Driven by air at up to 8 bar in an 84 mm anodised bore, this piston moves a 16 mm rod 22 mm up and down in a low gripper; 600 are needed a year. Measured from the lower stop, a ring of 77.6 mm inner diameter, the ceiling is at 27.8 mm, meets the bore in a radius of 1.2 mm, steps down to 23.9 inside 65 mm and to 22.1 inside 24 mm, while the recess below reaches 5.9 mm down at its edge and 8.2 mm in the middle. The rod ends 1.9 mm below the stop with an M8 thread and an O-ring in its face, and the piston also carries an X-ring of 2.62 mm section, a guide ring 1.8 mm wide on an 82 mm seat, where an inner rib 0.7 mm wide and 0.4 mm high keeps it, and a magnet ring 76 × 67 × 2.5 mm.

The room is shallow at the rim and deep in the middle, so the piston is a dish that follows it. It is turned from 7075-T6 and anodised.

The rim is 5.8 mm high, which gives the 22 mm stroke. It holds the guide ring's seat, the X-ring's groove (79.4 mm at the root, 3 mm wide) and a land of 83.4 mm that never touches the bore. The land's upper edge is bevelled to clear the radius at the top of the bore.

Dish and hub clear the stepped ceiling by 0.2 mm. The belly hangs 7.9 mm down, 0.3 mm off the floor. It leaves 7.8 mm of metal at the hub and 9.6 mm just outside it, because the bending grows towards the rod.

A pilot 1.8 mm deep centres the rod. One countersunk M8 from below pulls against its end: at 8 bar it carries 4.3 kN. There is no other hole to leak. The magnet is glued into a seat 3 mm deep in the top.

The model, in CadQuery:

```python
"""Piston. . Its origin is the underside of its rim. It is thickest round the rod, and has no hole but the bolt's."""

import cadquery as cq

EDGE = 0.3  # lead-in chamfer on small seats
BORE_D = 84
ROD_D = 16
PISTON_PLAY, PISTON_LAND = 0.6, 0.8  # only the seal and the guide ring touch the bore
LAND_BEVEL_W, LAND_BEVEL_H, SEAT_EDGE = 1, 0.6, 0.2  # the land's bevel clears the root of the bore
PISTON_GROOVE_D = 79.4
PISTON_GROOVE_W = 3
RING_SEAT_D = 82
RING_SEAT_W = 2
RIB_GROOVE_W = 0.8
RIB_GROOVE_DEEP = 0.5
PISTON_T = PISTON_LAND + PISTON_GROOVE_W + RING_SEAT_W
RING_Z = RING_SEAT_W / 2
DISH_D, DISH_DEEP, HUB_D, HUB_DEEP, PILOT_DEEP = 66, 4.1, 25, 5.9, 1.8
BELLY_D, BELLY_RIM, BELLY_FLAT_D, BELLY_H = 76.6, 3.6, 40, 7.9
MAGNET_SEAT_D = 76.1
MAGNET_SEAT_DEEP = 3
BOLT_CLEAR = 8.6
BOLT_SINK = 18.3

rim, root, seat = (BORE_D - PISTON_PLAY) / 2, PISTON_GROOVE_D / 2, RING_SEAT_D / 2
step, dish, hub = (PISTON_T - deep for deep in (MAGNET_SEAT_DEEP, DISH_DEEP, HUB_DEEP))

rib_groove = (
    cq.Workplane("XZ")
    .moveTo(seat, RING_Z)
    .rect(2 * RIB_GROOVE_DEEP, RIB_GROOVE_W)
    .revolve(360, (0, 0), (0, 1))
)
piston = (
    cq.Workplane("XZ")
    .polyline([
        (0, -BELLY_H), (BELLY_FLAT_D / 2, -BELLY_H), (BELLY_D / 2, -BELLY_RIM), (BELLY_D / 2, 0),
        (seat - SEAT_EDGE, 0), (seat, SEAT_EDGE), (seat, RING_SEAT_W),
        (root, RING_SEAT_W), (root, PISTON_T - PISTON_LAND), (rim, PISTON_T - PISTON_LAND),
        (rim, PISTON_T - LAND_BEVEL_H), (rim - LAND_BEVEL_W, PISTON_T),
        (MAGNET_SEAT_D / 2, PISTON_T), (MAGNET_SEAT_D / 2, step), (DISH_D / 2, step), (DISH_D / 2, dish),
        (HUB_D / 2 + dish - hub, dish), (HUB_D / 2, hub),
        (ROD_D / 2 + EDGE, hub), (ROD_D / 2, hub - EDGE), (ROD_D / 2, hub - PILOT_DEEP), (0, hub - PILOT_DEEP),
    ])
    .close()
    .revolve(360, (0, 0), (0, 1))
    .cut(rib_groove)
    .faces("<Z").workplane(origin=(0, 0, -BELLY_H))
    .cskHole(BOLT_CLEAR, BOLT_SINK, 90)
)

result = piston
```
